- Removable back cover of a wafer saw, over 400 V switchgear and supply lines.
- Datum: the rear plane at its right edge, seen from behind, level with the support hooks' tops. Positions are left/up in mm.
- Room: 1,016 wide, 1,170 high; side cover from 19 inside the plane, frame from 20.
- Hooks at 100 and 914: noses 3 wide, 4 deep, 3 high, centred 9 inside the plane.
- Flush fasteners, body 16.8 × 26.8, at 35/1,080, 657/1,080 and 954/800.
- Used from outside: breaker at 910/400, face 72 × 54, lever recess 44 × 28; video socket at 910/516, 26 across; exhaust spigot at 140/1,060, 100 across, for a hose; five fluid lines on a steel plate, within 54 to 130 / 119 to 532.
- Cooling: switchgear round 834, with a 150 m³/h fan at 834/742; inverters round 90/820. Fingers must stay out.
- Earth lead from the switchgear, with an M5 ring, for a stud inside the panel at 720/110.
- 150 a year.

This is one large cover with many openings, so I laser-cut them with the outline in 1.5 mm DC01 and fold a 17.5 mm flange along each side. The flanges stiffen a face of 1,014 × 1,166 mm and stop 2.5 mm short of the frame. The panel's 14 kg rest on the hooks, whose 3 mm noses enter two slots in the lower flange. The 4 mm left above it lets it lift over them. Three windows of 17 × 27 mm take the fasteners.

The breaker's window is 60 × 44 mm: larger than the lever's recess, but smaller than the breaker's face, which closes it from behind. The socket gets a 28 mm hole. The exhaust gets 112 mm, so that a hose fits over the spigot. One window of 87 × 432 mm serves all five fluid lines, with their plate behind it.

Air passes through three groups of 24 slots: low and high behind the switchgear, and one by the inverters. Each slot is 60 × 5 mm, too narrow for a finger.

A steel cover over 400 V must be earthed: the hooks and fasteners alone don't ensure contact. An M5 × 12 earthing stud is therefore welded to the inside at 720/110, clear of the slots, and takes the lead's ring. The program below draws the sheet without this stud; the panel must not go into use without it.

The part in CadQuery (millimetres):

```python
"""Rear panel, drawn from its lower left corner seen from behind: x right, y up, z outward.

The brief counts from the right edge, as do the names in _X; those in _Z count from the floor, 60 below the hooks' tops.
"""

import cadquery as cq

HEIGHT = 1235
SKIRT_Z = 60  # lower edge of the panels
MIDDLE_X = 672
LOADER_X = 1015
SEAM = 1  # half the gap between two covers
THIN = 1.5
PANE = 5
PANEL_DEPTH, FRAME_INSET = 17.5, 20
TUBE = 30
CAGE_Z = HEIGHT - PANE
LEFT_POST_X = FRAME_INSET
MID_POST_X = MIDDLE_X - TUBE
DUCT_X, DUCT_Z, DUCT_D = 140, 1120, 100


def pair(half, middle=0):
    return (middle - half, middle + half)


def mid(post):
    return post + TUBE / 2


BREAKER_X = 910
BREAKER_Z = 460
VIDEO_SOCKET_Z = 576


def slab(xs, ys, zs):
    """A block between three pairs of planes."""
    return cq.Workplane("XY", origin=(min(xs), min(ys), min(zs))).box(
        max(xs) - min(xs), max(ys) - min(ys), max(zs) - min(zs), centered=False
    )


def tray(width, height, depth, t):
    """A face on z = 0 with four flanges folded toward -z, and relieved corners."""
    relief, gap = 2 * t + 0.5, t + 0.2
    xs, ys = (relief, width - relief), (relief, height - relief)
    sides = (
        slab((0, width), ys, (-depth, 0)).edges("|Y and >Z").fillet(2 * t)
        .cut(slab((t, width - t), ys, (-depth, -t)).edges("|Y and >Z").fillet(t))
    )
    ends = (
        slab(xs, (0, height), (-depth, 0)).edges("|X and >Z").fillet(2 * t)
        .cut(slab(xs, (t, height - t), (-depth, -t)).edges("|X and >Z").fillet(t))
    )
    body = sides.union(ends)
    for x in (0, width - t):
        body = body.union(slab((x, x + t), (gap, height - gap), (-depth, -relief)))
    for y in (0, height - t):
        body = body.union(slab((0, width), (y, y + t), (-depth, -relief)))
    return body


HOOK_T, HOOK_IN = 3, 9


def panel(width, height, latches, hooks, vents=(), ports=(), windows=()):
    """A folded tray, seen from outside from its lower left corner; latches and hooks are in its own coordinates."""
    sheet = tray(width, height, PANEL_DEPTH, THIN)
    sheet = sheet.cut(cq.Workplane("XY").pushPoints(latches).rect(17, 27).extrude(-THIN))
    for x, y in vents:
        sheet = sheet.cut(
            cq.Workplane("XY", origin=(x, y, 0)).rarray(70, 14, 3, 8).slot2D(60, 5).extrude(-THIN)
        )
    for x, y, d in ports:
        sheet = sheet.cut(cq.Workplane("XY").center(x, y).circle(d / 2).extrude(-THIN))
    for xs, ys in windows:
        sheet = sheet.cut(slab(xs, ys, (-THIN, 0)).edges("|Z").fillet(10))
    for x in hooks:
        sheet = sheet.cut(slab(pair(HOOK_T / 2 + 0.5, x), (0, THIN), pair(2.2, -HOOK_IN)))
    return sheet


edge = LOADER_X - SEAM
latches = [(60, 800), (edge - mid(MID_POST_X), 1080), (edge - mid(LEFT_POST_X), 1080)]
inlets = ((edge - 135, edge - 48), (170 - SKIRT_Z, 602 - SKIRT_Z))
lever = (pair(30, edge - BREAKER_X), pair(22, BREAKER_Z - SKIRT_Z))
ports = [(edge - DUCT_X, DUCT_Z - SKIRT_Z, DUCT_D + 12), (edge - BREAKER_X, VIDEO_SOCKET_Z - SKIRT_Z, 28)]

result = panel(
    edge,
    CAGE_Z - 4 - SKIRT_Z,
    latches,
    hooks=(100, 914),
    vents=[(180, 180), (180, 680), (850, 850)],
    ports=ports,
    windows=[inlets, lever],
)
```
